The spindle joins a gear motor to the hub of a heavy, unbalanced arm. It keeps the arm's bending off the motor's shaft.

Heights are from the underside of the lower bearing, upward:
- Two bearings of 17 mm bore with a spacer between, from 0 to 23.5 mm. The spindle must slide into them and hold the stack endways.
- Motor shaft from below: 6 mm with a flat 2.5 mm from its axis, ending at 12 mm. The motor's face is at -3 mm. A ring on it, 20 mm in bore, rises to -1.5 mm.
- Fixed housing lip: its top is at 25 mm and its opening is 27 mm.
- Hub: recess 37 mm across with its ceiling at 29 mm, and four M3 screws on a 14 mm radius, at 45 degrees to the arm.

Torque is 0.82 N m, with peaks of 1.2. The rocking moment is up to 23 N m. Make one a year.

The load turns with the spindle, so it does not run round the inner rings. A sliding 17 mm seat is therefore enough, and the rotor can be taken out by hand. The bearings' bores may be up to 0.008 mm under 17, though, so a seat of 17.00 mm could stick. It is drawn at 16.988 mm and turned to between 16.983 and 16.992 mm, which is g6 without its top 0.002 mm.

A 20.5 mm collar bears on the upper inner ring and passes through the housing's opening. At the other end a circlip in a 1.1 mm groove holds the stack with 0.2 mm of play.

C45 steel suits a D bore that takes reversing torque, and threads only 3 mm deep. The bore is broached 0.02 mm larger than the shaft all round, so the shaft drives without carrying the arm. The D runs 15 mm up, and above it a 7 mm relief gives the broach a free way.

The flange is 36.96 mm across and 3 mm thick. It centres the hub and turns 1 mm above the housing. Seat, collar and flange are turned in one chucking, so they run true to each other.

The model, in build123d:

```python
"""Spindle. z = 0 is its lower end, 2.4 mm below the underside of the lower bearing."""

import math
from build123d import *

LEAD_IN = 0.5
EASE = 0.3  # chamfer on small pieces
ROTOR_BEARING = (17, 30, 7)  # 6903
SPINDLE_SEAT_D = ROTOR_BEARING[0] - 0.012  # turned to 16.983 to 16.992: the bearings' bores may be as small as 16.992
PILOT_PLAY = 0.04
DRUM_BORE_L = 23.5
INNER_SPACER = (20.5, 17.1)
CIRCLIP_GROOVE_W = 1.1  # DIN 471 17 x 1
SPINDLE_NOSE = 1.2
SPINDLE_SEAT_L = SPINDLE_NOSE + CIRCLIP_GROOVE_W + 0.1 + DRUM_BORE_L
SPINDLE_COLLAR_D = INNER_SPACER[0]
SPINDLE_COLLAR_L = 2.5
FLANGE_D = 37
FLANGE_T = 3
SPINDLE_L = SPINDLE_SEAT_L + SPINDLE_COLLAR_L + FLANGE_T
SPINDLE_RELIEF_D = 7
SPINDLE_DRIVE_L = 15
D_SHAFT = 6  # D shaft of the gear motor
D_FLAT = 2.5  # axis to flat
D_PLAY = 0.02
HUB_SCREW_R = 14
HUB_SCREW_ANGLES = (45, 135, 225, 315)
EXTERNAL_CIRCLIP_GROOVE = 16.2  # groove diameter
UP = (Align.CENTER, Align.CENTER, Align.MIN)
DOWN = (Align.CENTER, Align.CENTER, Align.MAX)


def polar(radius, angle, centre=(0, 0)):
    return centre[0] + radius * math.cos(math.radians(angle)), centre[1] + radius * math.sin(math.radians(angle))


def lead_in(d, size=LEAD_IN):
    """The chamfer at the mouth of a bore that goes down from z = 0."""
    return Solid.make_cone(d / 2 - size, d / 2 + size, 2 * size, Plane.XY.offset(-2 * size))


def rim(part, z, d):
    return part.edges().filter_by(GeomType.CIRCLE).filter_by(lambda e: abs(e.radius - d / 2) < 1e-3 and abs(e.arc_center.Z - z) < 1e-3)


def d_profile(play=0):
    with BuildSketch(mode=Mode.PRIVATE) as profile:
        Circle(D_SHAFT / 2 + play)
        with Locations((0, D_FLAT + play)):
            Rectangle(D_SHAFT, D_SHAFT, align=(Align.CENTER, Align.MIN), mode=Mode.SUBTRACT)
    return profile.sketch


seat, flange = SPINDLE_SEAT_D, FLANGE_D - PILOT_PLAY
with BuildPart() as spindle:
    Cylinder(seat / 2, SPINDLE_SEAT_L, align=UP)
    with Locations((0, 0, SPINDLE_SEAT_L)):
        Cylinder(SPINDLE_COLLAR_D / 2, SPINDLE_COLLAR_L, align=UP)
    with Locations((0, 0, SPINDLE_L)):
        Cylinder(flange / 2, FLANGE_T, align=DOWN)
    chamfer(rim(spindle, 0, seat) + rim(spindle, SPINDLE_L, flange), EASE)
    with Locations((0, 0, SPINDLE_NOSE)):
        Cylinder(seat / 2, CIRCLIP_GROOVE_W, align=UP, mode=Mode.SUBTRACT)
        Cylinder(EXTERNAL_CIRCLIP_GROOVE / 2, CIRCLIP_GROOVE_W, align=UP)
    extrude(d_profile(D_PLAY), amount=SPINDLE_L, mode=Mode.SUBTRACT)
    with Locations((0, 0, SPINDLE_DRIVE_L)):
        Cylinder(SPINDLE_RELIEF_D / 2, SPINDLE_L, align=UP, mode=Mode.SUBTRACT)
    with Locations(Rot(180, 0, 0)):
        add(lead_in(D_SHAFT), mode=Mode.SUBTRACT)
    with Locations(*[polar(HUB_SCREW_R, angle) for angle in HUB_SCREW_ANGLES]):
        Hole(3 / 2)

result = spindle.part
```
